Please design the screw that locks a hand plane's sliding blade support. It works by pushing sideways on a clamp pin, which then pulls the support down.

The datum is the rear face of the body's ramp. An M6 × 1 hole enters it, threaded for 10.5 mm, parallel to the sliding seat and 7 mm below it. The pin stands across the hole with its axis 13 mm in from the datum. It is 7.9 mm thick and has a 90° conical recess, 7 mm across, facing you. The recess is centred 1 mm nearer the seat than your axis, and your screw must bear on its far flank.

The blade support overhangs the datum by up to 9.3 mm, just above the seat's level, and a screwdriver has to reach the screw from behind it. Expect 1 Nm of tightening torque, and damp workshops. Two go in each plane, so 3,000 a year.

All the tightening force should go into the pin, so the head must never touch the body. The screw is 21.5 mm long under its head. When the point bears, the head stands about 10.5 mm behind the ramp, which also puts it 1 mm clear of the overhanging support. About 8.5 mm of thread is then engaged.

The point is a 90° cone to match the recess, blunted to 1 mm. At 1 Nm the screw pushes with about 1 / (0.2 × 0.006) = 830 N.

The 10 mm head stays 2 mm below the level of the seat, so the support passes over it. It is 6 mm long, with a slot 1.2 mm wide and 1.6 mm deep.

It is turned from 303 stainless bar, threaded and slotted. This steel is soft for a cone point, and I accept some marking in return for rust resistance and easy turning.

The model, in FreeCAD:

```python
"""Locking screw. z = 0 is the underside of the head, 10.45 mm behind the ramp's rear face when the point bears; the point is toward -z."""

import FreeCAD as App
import Part
from FreeCAD import Vector

M6 = 6
SLOT_W = 1.2
SLOT_DEPTH = 1.6
IRON_SCREW_HEAD_D = 16
LOCK_L = 21.5
CONE_TIP = 0.5


def turned(corners):
    """A (radius, z) outline, revolved about z."""
    points = [Vector(r, 0, z) for r, z in corners]
    outline = Part.makePolygon(points + points[:1])
    return Part.Face(outline).revolve(Vector(0, 0, 0), Vector(0, 0, 1), 360)


R6 = M6 / 2
LOCK_SCREW = [(0, -LOCK_L), (CONE_TIP, -LOCK_L), (R6, R6 - CONE_TIP - LOCK_L), (R6, 0), (5, 0), (5, 5.5), (4.5, 6), (0, 6)]
profile = LOCK_SCREW

slot = Part.makeBox(
    SLOT_W, 2 * IRON_SCREW_HEAD_D, 2 * SLOT_DEPTH,
    Vector(-SLOT_W / 2, -IRON_SCREW_HEAD_D, profile[-1][1] - SLOT_DEPTH),
)
screw = turned(profile).cut(slot)

result = screw
Part.show(result)
```
